A servo motor's stator is a ring of twelve separately wound teeth. This is the repeated layer that builds up each tooth with its share of the yoke.

- Ring: shrunk into a 74 mm housing bore with 0.09 mm of fit; rotor bore 38 mm; built up to 54 mm long.
- Each tooth carries 0.385 mWb at up to 300 Hz, and a coil of 48 turns of 0.8 mm wire with 0.25 mm insulation on each flank.
- Wound teeth slide together lengthwise, locate each other, and are then joined at the rim.
- An end cap locates by a 2 mm peg on the tooth's centreline, 34.2 mm from the motor's axis.
- A 2 mm pin, centred on the 37 mm radius, clocks the ring in the housing. Any tooth may take it.
- Layers must arrive as firm, counted stacks: 107 of them on one end sheet, which is a part of its own. It has the same outline, but its three 1.4 mm locks are pierced through, so it takes the next sheet's pegs and doesn't grip the stack before.
- 25.7 million a year, from presses that make one blank a stroke.

At 300 Hz solid iron would overheat from eddy currents, so the layer is 0.5 mm electrical steel, stamped.

The tooth is 5.4 mm wide: 0.385 mWb over 5.4 × 54 mm is 1.3 T. It widens to 7.2 mm at the tip, which leaves slot mouths of 2.7 mm. The slot's floor is straight, 33 mm from the axis, and gives the coil a flat wall. That thins the yoke toward the joints, to about 2.4 mm at the weld notches, where it saturates first.

One edge has a round tongue and the other a groove 0.02 mm larger in radius, so neighbours slide together lengthwise and line up. Half-notches at the rim make room for a weld seam.

Three half-sheared pegs, 1.4 mm across and 0.25 mm high, press into the sheet before with 0.01 mm of fit. One sits in the tooth and two in the yoke, so the stack can't twist. Every sheet has the pin's notch, so one die serves all teeth.

CAD program (build123d, mm):

```python
"""Stator lamination."""

from math import cos, radians, sin, tan
from build123d import *

TEETH = 12
SHEET = 0.5
STATOR_D, STATOR_BORE, SHRINK_FIT = 74, 38, 0.09  # half of the fit is left when the motor is hot
TOOTH_W, TOOTH_FROM, YOKE_AT = 5.4, 20.6, 33
TIP_W, TIP_SLOPE, ROOT_R = 7.2, 55, 0.5
TONGUE_AT, TONGUE_R, WELD_R = 35.4, 0.65, 0.55
LOCK_D, LOCK_H, LOCK_FIT = 1.4, 0.25, 0.01  # half-sheared interlocks: the die presses each sheet into the one before
TOOTH_LOCK_AT, YOKE_LOCK_AT, YOKE_LOCK_ANGLE = 26, 35.2, 8
STATOR_KEY_D = 2
PEG_AT = 34.2
PEG_D = 2


def polar(r, angle):
    return r * cos(radians(angle)), r * sin(radians(angle))


def slope(angle):
    return tan(radians(angle))


def outline(corners):
    """A face from corners (x, y) or (x, y, radius)."""
    if sum(a[0] * b[1] - a[1] * b[0] for a, b in zip(corners, [*corners[1:], corners[0]])) < 0:
        corners = corners[::-1]
    with BuildSketch() as sketch:
        with BuildLine():
            Polyline(*[c[:2] for c in corners], close=True)
        make_face()
        for x, y, radius in (c for c in corners if len(c) > 2):
            fillet(sketch.vertices().sort_by_distance((x, y, 0))[0], radius)
    return sketch.face()


def rod(d, z0, z1):
    return Solid.make_cylinder(d / 2, abs(z1 - z0), Plane.XY.offset(min(z0, z1)))


def interlocked(face, locks):
    """A lamination with a peg above and a pit below at each lock."""
    with BuildPart() as sheet:
        extrude(face, SHEET, dir=(0, 0, 1))
        with Locations(*locks):
            add(rod(LOCK_D + LOCK_FIT, SHEET, SHEET + LOCK_H))
            add(rod(LOCK_D, 0, LOCK_H), mode=Mode.SUBTRACT)
    return sheet.part


HALF_TOOTH = 180 / TEETH
TIP_BACK = TOOTH_FROM - (TIP_W - TOOTH_W) / 2 / slope(TIP_SLOPE)
STATOR_LOCKS = [(TOOTH_LOCK_AT, 0), polar(YOKE_LOCK_AT, YOKE_LOCK_ANGLE), polar(YOKE_LOCK_AT, -YOKE_LOCK_ANGLE)]


def stator_outline():
    """One tooth with its twelfth of the yoke: a tongue on one side, a groove on the other; weld notches and a keyway at the rim."""
    rim = (STATOR_D + SHRINK_FIT) / 2
    slot = [(0, TIP_W / 2), (TIP_BACK, TIP_W / 2), (TOOTH_FROM, TOOTH_W / 2), (YOKE_AT, TOOTH_W / 2, ROOT_R), (YOKE_AT, rim), (0, rim)]
    with BuildSketch() as sketch:
        add(outline([(0, 0), polar(2 * rim, -HALF_TOOTH), polar(2 * rim, HALF_TOOTH)]))
        Circle(rim, mode=Mode.INTERSECT)
        Circle(STATOR_BORE / 2, mode=Mode.SUBTRACT)
        add([outline(slot), outline([(x, -y, *r) for x, y, *r in slot])], mode=Mode.SUBTRACT)
        with Locations(polar(TONGUE_AT, HALF_TOOTH)):
            Circle(TONGUE_R - 0.02)
        with Locations(polar(TONGUE_AT, -HALF_TOOTH)):
            Circle(TONGUE_R, mode=Mode.SUBTRACT)
        with Locations(polar(rim + 0.1, HALF_TOOTH), polar(rim + 0.1, -HALF_TOOTH)):
            Circle(WELD_R, mode=Mode.SUBTRACT)
        with Locations((STATOR_D / 2, 0)):
            Circle(STATOR_KEY_D / 2 + 0.02, mode=Mode.SUBTRACT)
    return sketch.face()


with BuildPart() as lamination:
    add(interlocked(stator_outline(), STATOR_LOCKS))
    with Locations((PEG_AT, 0)):
        add(rod(PEG_D, 0, SHEET), mode=Mode.SUBTRACT)

result = lamination.part
```
